Background: a drawn steel washing tub, 0.9 mm thick, is bolted down to a cart. Bolts through its floor would leak, so this part is joined under the floor and takes them instead. There is one near each end of the tub.

- Datum: underside of the floor, at the middle of the tub's width. The floor is flat for 200 mm either way across the width.
- The cart's cross member has an upright web, 19 mm deep, facing this part. It has M6 clearance holes at ±50 and ±140, 11 below the floor.
- Nuts are put on from this part's side, with a spanner from below.
- Load: 440 N down, the larger share of the filled tub.
- It must also stiffen the thin floor across its width.
- Splashed with alkaline cleaner; painted with the tub.
- Yearly need: 8,000.

The part needs a broad face against the floor and an upright face against the cart. I use a shallow inverted tray in 1.52 mm DC01, 388 x 50 mm, with all four edges turned down 19 mm. The 388 mm length stays within the floor's flat 400 mm, and the turned edges stiffen the floor across nearly its whole width.

One long edge has the four 6.6 mm holes. At 11 mm down they sit in the middle of the edge's flat part, with about 4.7 mm of metal both to the bend and to the free edge. Each bolt carries 440 / 4 = 110 N, which the sheet hardly notices.

The other long edge stands 47 mm away inside, which leaves room for nuts and a spanner from below. The corners are left open, so that the part is simply blanked and bent, with no corner welds. At 8,000 a year the blanking die pays.

CAD program (CadQuery, mm):

```python
"""Tank bearer."""

import cadquery as cq

GA16 = 1.52
M6_HOLE = 6.6
MOUNT_BOLT = 11
BEARER_W, BEARER_H, BEARER_Y, BEARER_BOLT_Y = 50, 19, 194, (-140, -50, 50, 140)


def trough(plane, width, height, t, length):
    """A U of these outside sizes hanging down with its back on the origin; the inside radius is one thickness."""
    x, r = width / 2, 2 * t
    return (
        cq.Workplane(plane)
        .moveTo(-x, -height)
        .lineTo(-x, -r)
        .tangentArcPoint((-x + r, 0), relative=False)
        .lineTo(x - r, 0)
        .tangentArcPoint((x, -r), relative=False)
        .lineTo(x, -height)
        .lineTo(x - t, -height)
        .lineTo(x - t, -r)
        .tangentArcPoint((x - r, -t), relative=False)
        .lineTo(-x + r, -t)
        .tangentArcPoint((-x + t, -r), relative=False)
        .lineTo(-x + t, -height)
        .close()
        .extrude(length / 2, both=True)
    )


bearer = trough("YZ", 2 * BEARER_Y, BEARER_H, GA16, BEARER_W - 5 * GA16).union(
    trough("XZ", BEARER_W, BEARER_H, GA16, 2 * BEARER_Y - 5 * GA16)
)
bolt_holes = (
    cq.Workplane("YZ")
    .pushPoints([(y, -MOUNT_BOLT) for y in BEARER_BOLT_Y])
    .circle(M6_HOLE / 2)
    .extrude(BEARER_W)
)

result = bearer.cut(bolt_holes)
```
